Air must not leak back round the blades of a fan that sits in a closed torso. This part fills the space between the impeller and the torso's walls. The impeller is 148 mm across. Take as datum the plane of four screw wells in the rear half, 9.6 mm wide at their ends; the blades reach from 13 mm ahead of it to 10 mm behind. From the fan's axis the wells stand at x ±63, z 85.5 and x ±83, z -54. Bosses of the front half face them 1.5 mm ahead, and 2.9 mm screws join the two. At that plane the torso is 181 mm wide and 183 high inside, with sloping shoulders. The part bears only the fan's own pressure. 40,000 a year.

Two jobs, one moulding: a ring round the blades, and a wall from the ring to the torso. The wall is 1.5 mm thick, exactly the gap between wells and bosses, so the torso's own screws clamp it and it needs none itself. Its edge keeps 0.4 mm from the shell, but 1.6 mm for some 14 mm on each shoulder, where the shell rises into a strap.

The ring's throat is 155 mm, a tip gap of 3.5 mm. That gives away some pressure, but moulded shells and blades may be out of true without touching. The ring runs from 8 mm ahead of the wells' plane to 9 mm behind it, and opens slightly both ways from the throat, which eases the air in and lets the mould part there.

On the rear face four shallow cups slip over the ends of the wells with 0.3 mm of play. They centre the ring on the fan and hold the part while the torso is being closed.

CAD program (CadQuery, mm):

```python
"""Shroud. A venturi ring round the blades, in a wall that parts suction from pressure; the shell screws clamp it.
The origin lies on the fan's axis, 28 behind the plane of the wells' ends; -y looks forward and z up"""

from math import cos, radians, tan
import cadquery as cq

WALL = 2.0
DRAFT = 1.0
CLEAR_D = 3.3
TORSO_HALF, TORSO_TOP, TORSO_BOTTOM, TORSO_HIP, TORSO_DRAFT = 93, 98, -90.5, -84.5, 1.2
ROOF_EDGE = 88.4
ROOF_SLOPE = 15
SHELL_SCREWS, SHELL_JOINT = [(s * x, z) for s in (-1, 1) for x, z in ((63, 85.5), (83, -54))], -28
WELL_D = 6.4
SHROUD_T, SHROUD_GAP, SHROUD_RING, SHROUD_PLAY = 1.5, 3.5, (-36, -19), 0.4
FAN_D = 148


def across(y):
    """The plane y, with x and z as its axes; it looks forward."""
    return cq.Workplane("XZ", origin=(0, y, 0))


def slope(angle):
    return tan(radians(angle))


def torso_outline(inset=0.0):
    """The torso's section at the seam: sloping shoulders, a flat top for the neck, a bowed bottom."""
    half, top, drop = TORSO_HALF - inset, TORSO_TOP - inset, inset / cos(radians(ROOF_SLOPE))
    edge = ROOF_EDGE + (TORSO_HALF - half) * slope(ROOF_SLOPE) - drop
    flat, hip = half - (top - edge) / slope(ROOF_SLOPE), TORSO_HIP + inset
    return (
        cq.Sketch()
        .segment((half, hip), (half, edge))
        .segment((flat, top))
        .segment((-flat, top))
        .segment((-half, edge))
        .segment((-half, hip))
        .arc((-half, hip), (0.0, TORSO_BOTTOM + inset), (half, hip))
        .assemble()
        .vertices("<Y")
        .fillet(6 - inset)
        .reset()
        .vertices(">>Y[-2]")
        .fillet(max(3 - inset, 1.6))
        .reset()
    )


(front, rear), face, r = SHROUD_RING, SHELL_JOINT - SHROUD_T, FAN_D / 2 + SHROUD_GAP
inset, cup = WALL + SHROUD_PLAY - face * slope(TORSO_DRAFT), WELL_D + 1.6 * WALL + 0.3
ring = [(r, SHELL_JOINT), (r + 0.3, rear - 3), (r + 0.9, rear), (r + 1.4, rear), (r + 1.7, SHELL_JOINT), (r + 1.7, face), (r + 1.5, front), (r + 0.3, front)]

shroud = (
    across(SHELL_JOINT)
    .placeSketch(torso_outline(inset))
    .extrude(SHROUD_T)
    .cut(across(SHELL_JOINT).circle(r + 1).extrude(SHROUD_T))
    .union(cq.Workplane("XY").polyline(ring).close().revolve(360, (0, 0, 0), (0, 1, 0)))
    # cups that sit on the rear shell's wells
    .union(across(SHELL_JOINT).pushPoints(SHELL_SCREWS).circle((cup + 2.2) / 2).extrude(-2, taper=DRAFT))
    .cut(across(SHELL_JOINT).pushPoints(SHELL_SCREWS).circle(cup / 2).extrude(-2, taper=-6))
    .cut(across(SHELL_JOINT).pushPoints(SHELL_SCREWS).circle(CLEAR_D / 2).extrude(SHROUD_T))
)

result = shroud
```
